The soldering head of a benchtop robot hangs in front of a horizontal beam. This part joins it to the guides; 200 a year. Origin: middle of the four guide blocks, x along the beam, z up.

- Blocks at x ±36, z ±30, each with four M3 threads, 4 mm deep, 20 mm apart in x and 25 in z.
- A cover, z ±55, passes in front; its upper and lower edges come within 11 mm of the block faces. The head lies beyond it.
- The head is held by flat link plates against faces at x ±71, with M4 screws at z −63, 79 and 89 and 3 mm dowels at z 63 and 72.
- A belt clamp comes through from behind, x ±11, z −6 to 17, with M4 screws at x ±21, z 1.5.
- Buffers of 17 mm diameter at z 33 must be met at x ±65.
- A home flag sits against a face at x −65, on M2.5 screws at z −36 and −41.5; a cable arm at x −54 and −38, z 72, on M4.

The head weighs 11.4 kg, its load acts 151 mm ahead of the guides, and it runs at 800 mm/s.

Since the cover lies between guides and head, the head can only be held round the cover's edges. The saddle is therefore a tall plate, from z −68 to 95, that reaches past the cover above and below.

It is 10 mm thick, 1 mm less than the gap to the cover's edges. Milled 6061-T6 keeps it light, and that thickness still takes the M4 threads and dowel holes in its edges.

The links need a width of 142 mm, but the buffers must meet the plate at x ±65. Notches 6 mm deep, from z 21 to 45, solve that. A third notch on the left, z −49 to −20, seats the home flag.

Sixteen M3 × 10 screws hold the guide blocks. Their heads are sunk 3.5 mm, so they enter the 4 mm threads by 3.5 mm. The central window, 29 × 28.5 mm, lets the belt clamp through with room for its screws. The head's weight gives 17 N m, about 140 N on each block.

The part in CadQuery (millimetres):

```python
"""X saddle. Here y points up, as the brief's z does, and z points from the beam to the head; the guide blocks' faces lie at z = 52."""

import cadquery as cq

PITCH = {2: 0.4, 2.5: 0.45, 3: 0.5, 4: 0.7, 5: 0.8, 6: 1, 8: 1.25, 10: 1.5}          # ISO 261
CLEAR = {2: 2.4, 2.5: 2.9, 3: 3.4, 4: 4.5, 5: 5.5, 6: 6.6, 8: 9}                       # ISO 273
CAP_HEAD = {2: 3.8, 2.5: 4.5, 3: 5.5, 4: 7, 5: 8.5, 6: 10, 8: 13}                      # ISO 4762
MGN15 = dict(w=15, h=10, pitch=40, sink=4.5, block_w=32, block_l=42, block_h=16, holes=(20, 25), tap=4)
DOWEL_PRESS = -0.02


def grid(us, vs):
    return [(u, v) for u in us for v in vs]


def both(half, middle=0):
    return (middle - half, middle + half)


def mirrored(half):
    """A whole outline from its right half."""
    return [*half, *((-x, y) for x, y in half[::-1])]


def hole(x, places, d, depth):
    """Blind holes from the side face at x towards the middle; places give y and z."""
    return cq.Workplane("YZ", origin=(x, 0, 0)).pushPoints(places).circle(d / 2).extrude(-depth if x > 0 else depth)


def tapped(x, places, m, depth):
    """A blind thread, with its tap drill three pitches deeper."""
    drill = hole(x, places, round(m - PITCH[m], 2), depth + 3 * PITCH[m])
    return hole(x, places, m, depth).union(drill)


def doweled(x, places, d, depth, fit=DOWEL_PRESS):
    """A reamed blind hole, 1.5 deeper than its pin goes in."""
    return hole(x, places, d + fit, depth + 1.5)


def block_holes(size, along=0, across=0):
    return grid(both(size["holes"][0] / 2, along), both(size["holes"][1] / 2, across))


TRAVEL = 420
PAD_TOP = 36
RAIL_U = 30
RAIL_LENGTH = 550
BLOCK_S = 36
SADDLE_HALF = (RAIL_LENGTH - TRAVEL) / 2               # the saddle meets the buffers while its blocks have 8 of rail left
SADDLE_UNDER, SADDLE_THICK = PAD_TOP + MGN15["block_h"], 10
BLOCKS = grid(both(BLOCK_S), both(RAIL_U))
BLOCK_SCREWS = [p for s, u in BLOCKS for p in block_holes(MGN15, s, u)]
BUFFER_U = 33
SADDLE_MID = SADDLE_UNDER + SADDLE_THICK / 2
BELT_BLOCK_SCREWS = grid(both(21), [1.5])
FLAG_SCREWS, FLAG_V = (6, 11.5), 57
BEAM_Z = 653

HEAD_WIDE = 152
HEAD_MID = 15
HEAD_Z = 585
HOOD_BOTTOM = 126.5
COVER, LINK_THICK = 1, 4
PLATE_WIDE = HEAD_WIDE - 2 * (COVER + LINK_THICK)
UPPER_LINK = (HOOD_BOTTOM, 163)
LINK_SCREW_Z = (5, 147, 157)
SADDLE_DOWELS = (131, 140)
LINK_DOWEL_DEEP = 6.5
CHAIN_ARM_SCREWS = grid((-39, -23), [140])

low, high = HEAD_Z - BEAM_Z, HEAD_Z + UPPER_LINK[1] - BEAM_Z
edge, (below, above) = PLATE_WIDE / 2, both(12, BUFFER_U)
half = [(edge, low), (edge, below), (SADDLE_HALF, below), (SADDLE_HALF, above), (edge, above), (edge, high)]
flag_notch = [(-edge, -20), (-SADDLE_HALF, -20), (-SADDLE_HALF, -49), (-edge, -49)]

# plate, with the inner corners of its side notches rounded
saddle = (
    cq.Workplane("XY", origin=(0, 0, SADDLE_UNDER))
    .polyline(mirrored(half)[:-1] + flag_notch + [(-edge, low)])
    .close()
    .extrude(SADDLE_THICK)
    .edges("|Z")
    .filter(lambda e: abs(abs(e.Center().x) - SADDLE_HALF) < 0.01)
    .fillet(3.2)
)

# window in the middle
window = (
    cq.Workplane("XY", origin=(0, 0, SADDLE_UNDER))
    .center(0, (-9 + 19.5) / 2)
    .rect(2 * 14.5, 9 + 19.5)
    .extrude(SADDLE_THICK)
    .edges("|Z")
    .fillet(3.5)
)
saddle = saddle.cut(window)

# screws through the plate: guide blocks, belt block, chain arm
saddle = (
    saddle.faces(">Z").workplane(origin=(0, 0, 0))
    .pushPoints(BLOCK_SCREWS)
    .cboreHole(CLEAR[3], CAP_HEAD[3] + 1, 3 + 0.5)
    .faces(">Z").workplane(origin=(0, 0, 0))
    .pushPoints(BELT_BLOCK_SCREWS)
    .cboreHole(CLEAR[4], CAP_HEAD[4] + 1, 4 + 0.5)
    .faces(">Z").workplane(origin=(0, 0, 0))
    .pushPoints([(x - HEAD_MID, z + low) for x, z in CHAIN_ARM_SCREWS])
    .hole(4)
)

# flag screws, in the floor of the left notch
saddle = saddle.cut(tapped(-SADDLE_HALF, [(-RAIL_U - u, FLAG_V) for u in FLAG_SCREWS], 2.5, 6))

# link screws and dowels in both sides
for s in (edge, -edge):
    saddle = saddle.cut(tapped(s, [(z + low, SADDLE_MID) for z in LINK_SCREW_Z], 4, 10))
    saddle = saddle.cut(doweled(s, [(z + low, SADDLE_MID) for z in SADDLE_DOWELS], 3, LINK_DOWEL_DEEP))

result = saddle
```
